Closes the dry motor housing of an underwater thruster and brings its cable in.

Datum: the housing's end face.
- Aluminium housing, 80 mm outside. Its bore is 73.4 mm for the first 9 mm, then narrows over 2 mm to 72 mm, where the seal works.
- Three M4 countersunk screws come in radially, 6 mm from the end, at 120°.
- One connector on the axis: 7/16-20 UNF, thread 12 mm long, sealed by its own O-ring on a flat face, with a 16 mm hexagon.
- A zinc anode, 10 mm in diameter on an M4 stud 7 mm long, beside the connector.
- The connector's leads run to a circuit board 27 mm inside the housing's end.
- 3.0 MPa of sea water outside, air inside.
- The crew must be able to pull the cap after long immersion.
- 180 a year, six on each vehicle.

Sea pressure presses the cap home, so three small screws are enough and the end wall sets the strength. With 12 mm of wall over the 36 mm seal radius, the stress is 1.24 x 3.0 x 36² / 12² = 33 MPa, about doubled at the edge of the port. 6061-T6 yields at 240 MPa. The same 12 mm gives the connector its full thread.

The cap is turned from bar and hard anodised. The anode's seat and the shoulder that meets the housing are masked and stay bare: the oxide insulates, and the zinc protects only metal that it is in contact with. An 18 mm spigot follows the stepped bore with 0.06 mm of play. Its groove, near the inner end, takes a 2.62 mm O-ring at 24% squeeze, beyond the screw holes. Behind the wall the spigot is hollowed to 50 mm, for the leads.

The anode's thread lies 26 mm off the axis, at the inner edge of the thick spigot, where it weakens the wall little. The outer edge is rounded to 6 mm for the water. Under the rim, a 1.5 mm gap takes two levers, for a cap that sticks.

The model, in CadQuery:

```python
"""Nose cap."""

import math
import cadquery as cq

PORT_THREAD, POWER_THREAD = 11.11, 12.7  # 7/16-20 UNF, for this cap's connector, and 1/2-20 UNF, which this cap does not use
PITCH = {3: 0.5, 4: 0.7, 5: 0.8, 6: 1, 10: 1.5, PORT_THREAD: 1.27, POWER_THREAD: 1.27}
GROOVE_DEPTH = 2
GROOVE_WIDTH = 3.6
GROOVE_IN = 2
SPIGOT = 18
SPIGOT_PLAY = 0.06
RADIAL_IN = 6
RADIAL_ANGLES = (30, 150, 270)
MOUTH, MOUTH_LEN, LEAD_IN = 1.4, 9, 2  # the bore is this much wider over the screw holes, so the O-ring passes them free and is squeezed on a cone of 20 degrees
PRY_GAP = 1.5  # a groove under the rim takes two levers
ANODE_THREAD = 8
MOTOR_OD = 80
MOTOR_BORE = 72
NOSE_H, NOSE_ROOM, NOSE_FLOOR, NOSE_THREAD, NOSE_ANODE = 10, 50, -2, 8, (-26, 0)


def half_section(corners):
    """The half section of a turned piece, from corners (diameter, z) or (diameter, z, chamfer)."""
    flat, points = [cq.Vector(c[0] / 2, c[1], 0) for c in corners], []
    for k, corner in enumerate(corners):
        neighbours = (flat[k - 1], flat[(k + 1) % len(flat)])
        points += [flat[k] + (n - flat[k]).normalized() * corner[2] for n in neighbours] if corner[2:] else [flat[k]]
    return cq.Workplane("XZ").polyline([(p.x, p.y) for p in points]).close()


def o_groove(bore, z, way=1):
    """Corners of a spigot's O-ring groove that begins at z."""
    top, root, end = bore - SPIGOT_PLAY, bore - 2 * GROOVE_DEPTH, z + way * GROOVE_WIDTH
    return [(top, z), (root, z), (root, end), (top, end)]


def core_d(d):
    return round(d - PITCH[d] + 0.04, 1)


def core_depth(d, depth):
    return depth + math.ceil(3.4 * PITCH[d]) / 2


def tapped(d, depth):
    """A blind thread below z = 0, with its core hole."""
    core, deep = core_d(d), core_depth(d, depth)
    section = half_section([(0, 1), (d, 1), (d, -depth), (core, -depth), (core, -deep), (0, -deep - 0.3 * core)])
    return section.revolve(360, (0, 0, 0), (0, 1, 0))


def radial(d, z, angles=RADIAL_ANGLES):
    """Places on a cylinder, their z pointing outward."""
    return [cq.Location((0, 0, 0), (0, 0, 1), a) * cq.Location((d / 2, 0, z), (0, 1, 0), 90) for a in angles]


def spigot(bore, length=SPIGOT):
    """Corners of a cap's spigot, from its shoulder on z = 0 down to its end."""
    fit, step = bore - SPIGOT_PLAY, 0.4 - MOUTH_LEN
    return [(fit + MOUTH, 0), (fit + MOUTH, step), (fit, step - LEAD_IN), *o_groove(bore, -SPIGOT + GROOVE_IN + GROOVE_WIDTH, -1), (fit, -length, 0.8)]


def pry_rim(od, bore):
    """Corners of a cap's rim, which stands off the outer half of the tube's wall."""
    return [(od, PRY_GAP, 0.4), ((od + bore) / 2, PRY_GAP), ((od + bore) / 2, 0)]


def spigot_screws(bore):
    return radial(bore + MOUTH, -RADIAL_IN)


cap = (
    half_section([(0, NOSE_H), (MOTOR_OD, NOSE_H), *pry_rim(MOTOR_OD, MOTOR_BORE), *spigot(MOTOR_BORE), (NOSE_ROOM, -SPIGOT, 0.5), (NOSE_ROOM, NOSE_FLOOR), (0, NOSE_FLOOR)])
    .revolve(360, (0, 0, 0), (0, 1, 0))
    .edges(">Z")
    .fillet(6)
    .faces(">Z")
    .workplane(origin=(0, 0, NOSE_H))
    .hole(PORT_THREAD)
)
for place in spigot_screws(MOTOR_BORE):
    cap = cap.cut(cq.Workplane(obj=tapped(4, NOSE_THREAD).val().moved(place)))
cap = cap.cut(tapped(4, ANODE_THREAD).translate((*NOSE_ANODE, NOSE_H)))

result = cap
```
